Four a year of a cover for the round hole in a suspension beam's outer side, opposite its pivot. A fitter puts a hand through it to feed cables into the pivot's hollow shaft.

The hole is 100 mm across, in flat 3 mm aluminium sheet. Six M4 threads lie round it on a 116 circle, evenly spaced. The sheet is flat for at least 80 mm from the hole's centre in every direction.

On one side of the rover an instrument frame passes close by, so the cover with its screw heads may stand at most 8 mm off the beam; the rest is room for fingers. Stones scrape along it. It keeps grit and most water out, and the beam drains by itself.

A flat disc keeps inside the 8 mm: 3.04 of sheet plus 2.2 for an M4 button head is 5.2.

The diameter is 130. That laps the hole by 15 all round and leaves 4.75 of metal outside each 4.5 screw hole. Much smaller, and those webs would get thin where a stone can catch the rim; larger gains nothing.

The sheet is 5052-H32. It stands damp without paint, and at 3 mm it takes the same scrapes as the beam it sits on. With six screws there are 58 between neighbours, so the disc lies down all round without a seal.

It is cut by laser, holes included. At 130 across it fits the deburring barrel, which rounds the edge that a fitter's hand meets.

CAD program (CadQuery, mm):

```python
"""Hand hole cover."""

import cadquery as cq

SHEET = 3.04
CLEAR = {3: 3.4, 4: 4.5, 5: 5.5, 6: 6.6, 8: 9, 10: 11, 12: 13}
HAND_HOLE_PCD = 116
HAND_COVER_D = 130

result = (
    cq.Workplane("XY")
    .circle(HAND_COVER_D / 2)
    .polarArray(HAND_HOLE_PCD / 2, 30, 360, 6)
    .circle(CLEAR[4] / 2)
    .extrude(SHEET)
)
```
